On top of a rover's camera mast, a hollow actuator pans the camera head. The mast is an aluminium tube, 57.15 mm outside and 50.8 mm inside. The actuator's body is 48 mm across and hangs 28 mm below its 64 mm flange, which has four holes for M3 screws on a 56 mm circle. The flange's seat must be 42 mm above the end of the tube. Three leads, up to 4.4 mm thick with plugs on some of them, come up the tube to the actuator: one ends at its underside, and two go on through it. The head and its drives weigh about 7 kg, and panning puts up to 15 Nm into the joint. It stands in rain and sun, and two are built a year.

The actuator's body fits inside the tube's 50.8 mm, but M3 threads on its 56 mm circle would break out through the 3.2 mm wall. So the mast gets a thicker collar, turned from 6061 in one piece with a spigot that goes down the tube.

The spigot is 50.6 mm across and 40 mm long, which leaves 0.1 mm all round for epoxy. 15 Nm on about 6,200 mm² of bond is only 0.1 MPa, so no cross screws are needed.

The collar is 70 mm across and 42 mm high. Its 48.04 mm bore centres the actuator and is 34 mm deep, so 6 mm stays free under the body for the leads to turn in. Below that the bore narrows to 43 mm, wide enough for the plugs.

Four M3 threads, 8 mm deep, take the flange. Paint covers the outside.

The model, in CadQuery:

```python
"""Mast cap."""

import cadquery as cq

TUBE_WALL = 3.175
PITCH = {3: 0.5}
MAST_D = 57.15
COLLAR_D = 70
COLLAR_Z = (738, 1852, 1894)
SERVO = dict(d=48, pcd=56)

top, spigot = COLLAR_Z[2] - COLLAR_Z[1], MAST_D - 2 * TUBE_WALL - 0.2

# Collar, with the spigot below it
part = (
    cq.Workplane("XY")
    .circle(COLLAR_D / 2)
    .extrude(top)
    .faces("<Z").edges().chamfer(1.5)
    .faces("<Z").workplane()
    .circle(spigot / 2)
    .extrude(40)
    .faces("<Z").edges().chamfer(1)
)

# Servo pocket and through bore
part = (
    part.faces(">Z").workplane()
    .hole(SERVO["d"] + 0.04, top - 8)
    .faces(">Z").workplane()
    .hole(43)
    .faces(">Z").edges().chamfer(0.5)
    .faces("<Z").edges(cq.selectors.RadiusNthSelector(0)).chamfer(0.5)
)

# Blind M3 threads, with the tap drill three pitches deeper
result = (
    part.faces(">Z").workplane()
    .polarArray(SERVO["pcd"] / 2, 45, 360, 4)
    .cboreHole(3 - PITCH[3], 3, 8, depth=8 + 3 * PITCH[3])
)
```
